At the end of each cell string in a solar module, ten conductors leave the back of the last cell and land on the front of a flat bus ribbon. Design that conductor; we need 60 million a year.

Take the cell's end edge as y = 0 and its front face as z = 0. The cell is 0.18 mm thick and runs 91 mm to y = 91. The ribbon's front is also at z = 0. Its near edge is at y = -2 in some places and y = -5 in others, and it is at least 5 mm wide. Conductors from an opposite string may come to y = -8, so stay short of that.

Each carries 0.65 A, picked up evenly along the cell. Everything is later embedded in film 0.5 mm thick on each side, at -40 to +85 °C. The cell is brittle, so nothing may press on its edge.

The conductor has to change sides within the 2 mm before the nearest ribbon. I use 0.3 mm round copper wire, tinned for soldering, cut and cranked on the stringing line.

The step between the two solder planes is the cell plus one wire: 0.18 + 0.3 = 0.48 mm. A 25° crank with bends of 1 mm centreline radius takes just under 1.5 mm. It starts at the cell's edge and ends 0.5 mm before the near ribbon.

The front end reaches 7.5 mm past the cell. That covers the full 5 mm of a near ribbon and 2.5 mm of a far one, and leaves 0.5 mm to the limit. On the cell's back the wire runs 87 mm, ending 4 mm short of the far edge.

The section is 0.071 mm², so 0.65 A gives 9 A/mm². Even at full current over its whole 94.5 mm, the 23 mΩ would lose only 10 mW.

The part in CadQuery (millimetres):

```python
"""Rear lead. Its origin is at y = -0.75, z = -0.15 from the brief's datum: mid-crank, on the axis of the front end."""

from math import cos, radians, sin, tan
import cadquery as cq

CELL_T = 0.18
ROW_GAP = 1.5  # room for the crank, outside the cell's edge
WIRE_D = 0.3
WIRE_RUN, LEAD_RUN = 87, 7.5  # soldered length on a cell; reach past a string's end
CRANK_ANGLE, CRANK_R, CRANK_RISE = 25, 1, CELL_T + WIRE_D  # from the ribbon's front to the cell's back


def wire_path(front_run):
    """Path of a wire that comes along the ribbon's front and cranks to the cell's back, with mid-crank at y = 0."""
    angle = radians(CRANK_ANGLE)
    crank = CRANK_RISE / tan(angle) / 2
    setback = CRANK_R * tan(angle / 2)  # from a corner to the ends of its bend
    dy, dz = setback * cos(angle), setback * sin(angle)
    return (
        cq.Workplane("YZ")
        .moveTo(-front_run - ROW_GAP / 2, 0)
        .lineTo(-crank - setback, 0)
        .tangentArcPoint((-crank + dy, dz), relative=False)
        .lineTo(crank - dy, CRANK_RISE - dz)
        .tangentArcPoint((crank + setback, CRANK_RISE), relative=False)
        .lineTo(WIRE_RUN + ROW_GAP / 2, CRANK_RISE)
    )


front_run = LEAD_RUN - ROW_GAP

path = wire_path(front_run)
wire = (
    cq.Workplane("XZ", origin=(0, -front_run - ROW_GAP / 2, 0))
    .circle(WIRE_D / 2)
    .sweep(path)
)

result = wire
```
